We need a cap for the top of the neutral bushing on an outdoor oil transformer. It presses a rubber ring onto stem and bushing, so that oil stays in and rain stays out.

Heights are from the bushing's top face, which is flat out to 36.3 across on a neck about 42 across. The stem is 20 across, and its M20 thread starts at 23. The rubber ring is 27 x 19 and 8 high, and is to be squeezed to 6.5. Round it lies a hard fibre ring, 40 x 33 and 2 thick, which carries the cap. A 37 washer and an M20 nut bear on the cap's top.

The nut's pull also squeezes the gasket under the bushing: about 3 MPa on 2260 mm², or 7 kN. The cap sees sun, frost and rain for decades, untended. Yearly need: 500.

Porcelain stands decades of sun and rain and insulates, and here it is only pressed: 7000 N on the ring from 33 to 36.3 across is 39 MPa. The cap is turned in the green, then glazed and fired.

Its recess is 4.5 deep. With the 2 of the fibre ring that leaves 6.5 for the rubber, so the squeeze stops at 19% however hard the nut is pulled. The recess opens as a cone from 27 to 33, which pushes the rubber in against the stem and leaves it room to bulge: it fills about four fifths of the space.

The bore is 22, as fired porcelain needs 1 of play round the stem. The outside is 44, just over the neck below. With 2 mm rounded edges, a flat 40 across remains at each end for washer and fibre ring. At 26 high, the cap's top stands 5 above the start of the thread, so the nut can draw it fully down.

CAD program (build123d, mm):

```python
"""Neutral cap. z = 0 is its underside, which stands on the fibre ring, 2 above the bushing's top face."""

from build123d import *

LEAD_IN = 1
STEM_SEAL_GAP = 6.5
CAP_GAP, CAP_CONE = 2, 3  # between a porcelain and its cap, and how far the cap's cone opens beyond the seal
GLAZE_R = 2
PORCELAIN_PLAY = 1  # on each side, to the stem
N_STEM = 20
N_CAP_D, N_CAP_H = 44, 26
N_SEAL_D = 27


def outline(points, plane=Plane.XZ):
    """A closed outline; a third number rounds that corner."""
    with BuildSketch(plane) as sketch:
        Polygon(*[p[:2] for p in points], align=None)
        for u, v, radius in (p for p in points if len(p) == 3):
            fillet(sketch.vertices().sort_by_distance((u, v, 0))[0], radius)
    return sketch.sketch


def turned(points):
    """A round piece from its half section (r, z)."""
    with BuildPart() as part:
        revolve(outline(points), Axis.Z)
    return part.part


def cap_inside(stem, seal, height):
    """Half section inside a porcelain cap, from its top down to the cone that presses the seal ring onto the stem."""
    bore, room, floor = stem / 2 + PORCELAIN_PLAY, seal / 2 + CAP_CONE, STEM_SEAL_GAP - CAP_GAP
    return [(bore, height), (bore, floor), (seal / 2, floor, LEAD_IN), (room, 0)]


stem = N_STEM
outside = N_CAP_D
height = N_CAP_H
seal = N_SEAL_D

result = turned([(outside / 2, 0, GLAZE_R), (outside / 2, height, GLAZE_R), *cap_inside(stem, seal, height)])
```
